A vacuum gripper hangs from a robot on a rod, and the rod's foot doesn't fit the robot's tool face. Design the piece between them.

Robot side, angles from the pin: Ø114 face with a Ø31.5 H7 recess 6 mm deep, four M6 threads on Ø50 at 45°, 135°, 225° and 315°, and a Ø6 pin hole on Ø50 at 0°.

Rod side: a flat round foot, Ø91.94. Four M6 screws come through it on Ø74 at 0°, 90°, 180° and 270° and reach 9 mm beyond its face. A Ø4 pin on Ø74, 20° anticlockwise from the robot's pin as seen from the robot, stands 5 mm out of the face and sets its angle. The foot must be centred.

The wrist can put up to 200 N·m through the piece in any direction. Keep it short, as every millimetre takes away lifting height. The gripper must return to the same position after removal. 300 a year, indoors, left unpainted.

The two screw circles don't meet, Ø50 against Ø74, so both sets fit in one disc and none has to pass through the other joint. The disc is 6061-T6, Ø114 × 13 mm, turned, drilled and anodised.

On top a 4 mm high pilot, 0.03 mm a side under the recess, centres it on the robot, and a Ø6 pin sets the angle. Underneath, a Ø92 recess 3 mm deep centres the rod's foot, with a Ø4 pin hole for its angle.

Between them 10 mm of metal remains. The rod's M6 threads go right through it, so the screws engage 9 mm, one and a half diameters. The robot's four screws sit in counterbores 6.5 mm deep, which keeps their heads clear of the foot.

That leaves 3.5 mm under each head. At 200 N·m the most loaded screw pulls 4 × 200,000 / (4 × 50) = 4 kN, or about 36 MPa of shear round a Ø10 head.

CAD program (build123d, mm):

```python
"""Adapter."""

import math
from typing import NamedTuple
from build123d import *

PITCH = {3: 0.5, 4: 0.7, 5: 0.8, 6: 1, 8: 1.25, 10: 1.5, 12: 1.75, 16: 2}
CLEARANCE = {3: 3.4, 4: 4.5, 5: 5.5, 6: 6.6, 8: 9, 10: 11, 12: 13.5}
COUNTERBORE = {3: 6.5, 4: 8, 5: 9.5, 6: 11, 8: 14, 10: 17.5, 12: 20}
SLIP = 0.03
LEAD = 0.5
PILOT = 3
TOOL_R = 57
ISO_R, ISO_RECESS, ISO_DEPTH, ISO_PIN = 25, 15.75, 6, 6  # ISO 9409-1-50-4-M6
ADAPTER_T = 13
ROD_FLANGE_R = 46
ROD_SCREW_R = 37
ROD_DOWEL = (4, 10)


def ring(r, count, start=None):
    """Places on a circle; the first lies half a step from x unless start says otherwise."""
    return [polar(r, (180 / count if start is None else start) + 360 * k / count) for k in range(count)]


def polar(r, angle):
    return r * math.cos(math.radians(angle)), r * math.sin(math.radians(angle))


def level(z, down=False):
    return Plane((0, 0, z), x_dir=(1, 0, 0), z_dir=(0, 0, -1 if down else 1))


def mirrored(spots):
    """The same places, seen from the other side."""
    return [(x, -y) for x, y in spots]


def corners(points):
    """A closed outline as (u, v, centre of the arc that ends there). A third number is a chamfer, or a radius if it is negative."""
    out = []
    for k, p in enumerate(points):
        here = Vector(*p[:2])
        a, b = ((Vector(*points[i % len(points)][:2]) - here).normalized() for i in (k - 1, k + 1))
        size, half = p[2] if len(p) > 2 else 0, math.radians(a.get_angle(b)) / 2
        back = size if size >= 0 else -size / math.tan(half)
        centre = tuple(here + (a + b).normalized() * (-size / math.sin(half)))[:2] if size < 0 else None
        out += [(*tuple(here + a * back)[:2], None), (*tuple(here + b * back)[:2], centre)] if size else [(*p[:2], None)]
    return out


def sketch(points, plane=Plane.XZ):
    """The face inside an outline; on XZ it is the half section (r, z) of a round piece."""
    path = corners(points)
    with BuildSketch(plane) as drawn:
        with BuildLine():
            for a, b in zip(path, path[1:] + path[:1]):
                start, end = Vector(*a[:2]), Vector(*b[:2])
                if b[2]:
                    centre = Vector(*b[2])
                    ThreePointArc(start, centre + ((start + end) / 2 - centre).normalized() * (start - centre).length, end)
                elif (end - start).length > 1e-6:
                    Line(start, end)
        make_face()
    return drawn.sketch


class Holes(NamedTuple):
    """Like holes in one face. kind: drill, tap, ream or flat (bottomed); head: a counterbore (diameter, depth); sink: a countersink."""
    kind: str
    face: Plane
    spots: list
    d: float
    depth: float
    head: tuple = ()
    fine: float = 0
    sink: float = 0

    @property
    def pitch(self):
        return self.fine or PITCH[self.d]

    @property
    def core(self):
        return round((self.d - self.pitch) * 20) / 20 if self.kind == "tap" else self.d - 0.2 if self.kind == "ream" else self.d

    @property
    def core_depth(self):
        return self.depth + (2 * self.pitch if self.kind == "tap" else 1 if self.kind == "ream" else 0)

    @property
    def tip(self):
        return self.core_depth + (0 if self.kind == "flat" else 0.3 * self.core)


def screw_holes(face, spots, thread, depth, floor=None):
    """Clearance holes, counterbored to floor."""
    return Holes("drill", face, spots, CLEARANCE[thread], depth + 0.5, (COUNTERBORE[thread], floor) if floor else ())


def through_taps(face, spots, thread, thickness, fine=0):
    return Holes("tap", face, spots, thread, thickness + 2.2 * (fine or PITCH[thread]), fine=fine)


def drilled(*sets):
    """The metal that these holes take away."""
    out = []
    for h in sets:
        mouth = [(h.head[0] / 2, 0), (h.head[0] / 2, -h.head[1]), (h.d / 2, -h.head[1])] if h.head else [(h.sink / 2, 0), (h.d / 2, (h.d - h.sink) / 2)] if h.sink else [(h.d / 2, 0)]
        floor = [(h.core / 2, -h.depth), (h.core / 2, -h.core_depth)] if h.core < h.d else []
        with BuildPart() as hole:
            revolve(sketch([(0, 0), *mouth, (h.d / 2, -h.depth), *floor, (0, -h.tip)]), Axis.Z)
        out += [h.face.location * Pos(x, y) * hole.part.solid() for x, y in h.spots]
    return out


def turned(section, *holes):
    with BuildPart() as piece:
        revolve(sketch(section), Axis.Z)
        for h in holes:
            add(drilled(h), mode=Mode.SUBTRACT)
    return piece.part


FLANGE_PIN = polar(ROD_SCREW_R, 20)


def rod_dowel_hole(face, spot):
    return Holes("ream", face, [spot] if face.z_dir.Z > 0 else mirrored([spot]), ROD_DOWEL[0], ROD_DOWEL[1] / 2 + 0.5 * (face.z_dir.Z < 0))


def adapter_section():
    seat = ISO_RECESS - SLIP
    return [(0, PILOT - ADAPTER_T), (ROD_FLANGE_R, PILOT - ADAPTER_T), (ROD_FLANGE_R, -ADAPTER_T, LEAD), (TOOL_R, -ADAPTER_T, 1), (TOOL_R, 0, LEAD), (seat, 0), (seat, ISO_DEPTH - 2, LEAD), (0, ISO_DEPTH - 2)]


def adapter_holes():
    under, web = level(PILOT - ADAPTER_T, True), ADAPTER_T - PILOT
    return [screw_holes(under, ring(ISO_R, 4), 6, web, 6.5), through_taps(under, ring(ROD_SCREW_R, 4, 0), 6, web), Holes("ream", level(0), [(ISO_R, 0)], ISO_PIN, 6),
            rod_dowel_hole(under, FLANGE_PIN)]


result = turned(adapter_section(), *adapter_holes())
```
